Inside a cleanroom wafer store, two lifting units stand on a bench, and four legs hold that bench up; 80 legs are needed a year. Each leg stands on a 2 mm steel floor sheet, directly over a frame rail, and carries the end of a beam whose underside is 458 mm above the sheet. Rail and beam are mild steel, hollow, 60 mm square with 4 mm walls, and cross at right angles. The loaded bench weighs 650 N, which one leg may have to bear alone if the floor is uneven, and a technician may push sideways at the top with 200 N. Surfaces are wiped with diluted isopropanol.

The leg is a plain strut, so stiffness matters more than strength. I saw it from 60 × 60 × 4 mm S235 tube, 458 mm long with square ends. It is welded to sheet and beam, then powder coated with them, which gives a surface that can be wiped.

The section matches its neighbours. Two of its walls stand over the rail's side walls, and the other two stand under the beam's, so the load passes from wall to wall.

The section has about 870 mm², so 650 N gives only 0.75 N/mm². As a cantilever with I = 4.5 × 10⁵ mm⁴, one leg alone bends FL³/3EI = 0.07 mm under the 200 N push. A narrower tube would carry the weight too, but its walls would miss those of rail and beam. The leg needs no holes.

The model, in build123d:

```python
"""Bench leg."""

from build123d import *

def ends(stretch):
    return tuple(sorted(stretch)) if isinstance(stretch, tuple) else (-stretch / 2, stretch / 2)


def mid(stretch):
    return sum(ends(stretch)) / 2


def size(stretch):
    return ends(stretch)[1] - ends(stretch)[0]


def grown(stretch, by):
    return ends(stretch)[0] - by, ends(stretch)[1] + by


def grid(us, vs):
    return [(u, v) for u in us for v in vs]


SHEET = 2
TUBE, TUBE_WALL, TUBE_R = 60, 4, 6  # frame tube
FLOOR_Z = 170
OPENER_LEG_X = (1250, 2510)
OPENER_BEAM_Y, OPENER_SEAT = (975, 1190), 690
OPENER_BENCH = {
    "Bench leg": ("z", (FLOOR_Z + SHEET, OPENER_SEAT - TUBE), grid(OPENER_LEG_X, OPENER_BEAM_Y)),
    "Bench beam": ("x", grown(OPENER_LEG_X, TUBE / 2), grid(OPENER_BEAM_Y, [OPENER_SEAT - TUBE / 2])),
}
X, Y, Z = Vector(1, 0, 0), Vector(0, 1, 0), Vector(0, 0, 1)
AXES = {"x": X, "y": Y, "z": Z}
SKETCH_PLANES = {"x": Plane.YZ, "y": Plane.XZ, "z": Plane.XY}  # sketches lie in (y, z), (x, z) and (x, y)
ADD, CUT = Mode.ADD, Mode.SUBTRACT


def extruded(sketch, axis, stretch, mode=ADD):
    start = Pos(AXES[axis] * ends(stretch)[0]) * SKETCH_PLANES[axis].location
    add(extrude(sketch.moved(start), size(stretch), dir=AXES[axis], mode=Mode.PRIVATE), mode=mode)


def pad(axis, stretch, us, vs, r=0, at=((0, 0),), mode=ADD):
    """A rectangle with corners r, or a pattern of them, extruded along an axis."""
    with BuildSketch() as sketch:
        with Locations(*[(u + mid(us), v + mid(vs)) for u, v in at]):
            RectangleRounded(size(us), size(vs), r) if r else Rectangle(size(us), size(vs))
    extruded(sketch.sketch, axis, stretch, mode)


def pocket(axis, stretch, us, vs, r=0, at=((0, 0),)):
    pad(axis, stretch, us, vs, r, at, CUT)


def square_tube(length, side=TUBE, wall=TUBE_WALL, r=TUBE_R):
    pad("z", (0, length), side, side, r)
    pocket("z", (0, length), side - 2 * wall, side - 2 * wall, r - wall)


def frame_tube(frame, name):
    square_tube(size(frame[name][1]))


with BuildPart() as piece:
    frame_tube(OPENER_BENCH, "Bench leg")

result = piece.part
```
